- Users strap small instruments to the side of an underwater vehicle. This part gives the strap something to pass under.
- It stands on a 5 mm laminate base plate with two 3.4 mm holes, 104 mm apart in the fore-and-aft line. Screws can be reached from below.
- Opening under it: at least 30 mm high and 80 mm long.
- Load: 20 N in any direction at the top, from an instrument swung about during lifting.
- Salt water, with straps rubbing on it; no sharp edges.
- 120 a year.

A strap wants a smooth round bar, and salt water with rubbing rules out a coating that can wear through. I take 6 mm rod of 316 stainless and bend it into a hoop, with no welds to corrode.

The legs stand 104 mm apart over the plate's holes. The top runs 38 mm above the plate at its centre line, which leaves an opening 35 mm high and 98 mm long. Both bends have a 9 mm centre-line radius.

Each leg end is tapped M3, 7 mm deep, so a screw from below holds it. Pulled sideways with 20 N at the top, each leg carries 20 x 38 / 2 = 380 N mm. At the tapped end that is about 19 MPa, which 316 bears easily. The rod is polished after bending.

The part in FreeCAD (millimetres):

```python
"""Side rail."""

import FreeCAD as App
import Part
from FreeCAD import Vector

RAIL_L = 104
RAIL_H = 38
RAIL_D = 6
RAIL_BEND = 9
PITCH = {2: 0.4, 2.5: 0.45, 3: 0.5, 4: 0.7, 5: 0.8, 10: 1}
Z = Vector(0, 0, 1)
SIDES = (1, -1)


def tapped(at, size, depth):
    """A thread of that depth in a hole drilled three pitches deeper."""
    return Vector(*at), round(size - PITCH[size], 2), round(depth + 3 * PITCH[size], 1), size, depth


def drill(part, holes):
    """Takes the holes out of the part; each ends in the drill's point."""
    tools = []
    for at, d, depth, tap, tap_depth in holes:
        points = [
            (0, -1),
            (tap / 2, -1),
            (tap / 2, tap_depth),
            (d / 2, tap_depth),
            (d / 2, depth),
            (0, depth + 0.3 * d),
            (0, -1),
        ]
        section = Part.Face(Part.makePolygon([Vector(r, 0, z) for r, z in points]))
        tools.append(section.revolve(Vector(0, 0, 0), Z, 360).translated(at))
    return part.cut(tools)


RAIL_THREADS = [tapped((0, s * RAIL_L / 2, 0), 3, 7) for s in SIDES]

leg = RAIL_H - RAIL_BEND
span = RAIL_L - 2 * RAIL_BEND
rail = Part.makeCylinder(RAIL_D / 2, span, Vector(0, -span / 2, RAIL_H), Vector(0, 1, 0))
pieces = []
for s in SIDES:
    foot = Vector(0, s * RAIL_L / 2, 0)
    pieces.append(Part.makeCylinder(RAIL_D / 2, leg, foot, Z))
    disc = Part.Face(Part.Wire(Part.makeCircle(RAIL_D / 2, foot + Vector(0, 0, leg), Z)))
    pieces.append(disc.revolve(Vector(0, s * span / 2, leg), Vector(s, 0, 0), 90))
rail = rail.multiFuse(pieces).removeSplitter()
rail = drill(rail, RAIL_THREADS)

result = rail
Part.show(result)
```
